- A small button cast into the soft silicone face of a robot. A magnet in the skull, in the jaw or on one of the drives that move the face holds it, so the face can be peeled off and put back many times.
- Datum: the magnet's face. The magnet is 5 mm across and 2 mm high. At the front of the face it is sunk 0.6 mm, in a recess that opens as a cone; elsewhere its face is flush with the surface around it.
- The skin's wall is 3 mm thick. Its inner face lies 0.15 mm above the datum, or 0.75 mm above it at the front of the face, where the magnet is sunk deeper.
- The button must touch the magnet and be covered by silicone on the outside.
- Each magnet pulls with about 6 N. The skin must let go of the magnet before it lets go of the button.
- Skin, sweat from hands and cleaning wipes reach it.
- 132 a year.

The magnet needs iron and the wipes ask for stainless, which leaves a magnetic grade: 430. At 132 a year I turn it from bar, part it off and drill its flange in a jig.

A boss 5 mm across matches the magnet and, at the front of the face, drops into its cone. It is 1.5 mm high, which lifts the flange into the middle of the skin's wall. The flange is 10 mm across and only 0.6 mm thick. The whole button is 2.1 mm high, so at its middle at least 3.15 − 2.1 = 1.05 mm of silicone covers it.

Silicone under the flange carries the pull: 6 N over about 50 mm² is 0.12 MPa. Bonding alone might peel, so six 1.4 mm holes let the silicone run through and join above and below. They sit on a 3.6 mm radius, with 0.4 mm to the boss and 0.7 mm to the rim.

The part in FreeCAD (millimetres):

```python
"""Skin keeper."""

import math
import FreeCAD as App
import Part
from FreeCAD import Vector

MAGNET = (5, 2)
KEEPER_BOSS, KEEPER_FLANGE, KEEPER_HOLES = 1.5, (10, 0.6), (6, 1.4, 3.6)  # height; diameter, thickness; count, bore, radius
sin = lambda angle: math.sin(math.radians(angle))
cos = lambda angle: math.cos(math.radians(angle))


def make_skin_keeper():
    """Primed and cast in; the silicone runs through the holes of its flange."""
    r, (d, thick), (count, bore, radius) = MAGNET[0] / 2, KEEPER_FLANGE, KEEPER_HOLES
    boss = Part.makeCylinder(r, KEEPER_BOSS)
    flange = Part.makeCylinder(d / 2, thick, Vector(0, 0, KEEPER_BOSS))
    holes = []
    for k in range(count):
        angle = 30 + k * 360 / count
        holes.append(Part.makeCylinder(bore / 2, thick, Vector(radius * cos(angle), radius * sin(angle), KEEPER_BOSS)))
    return boss.fuse(flange.cut(holes)).removeSplitter()


result = make_skin_keeper()
Part.show(result)
```
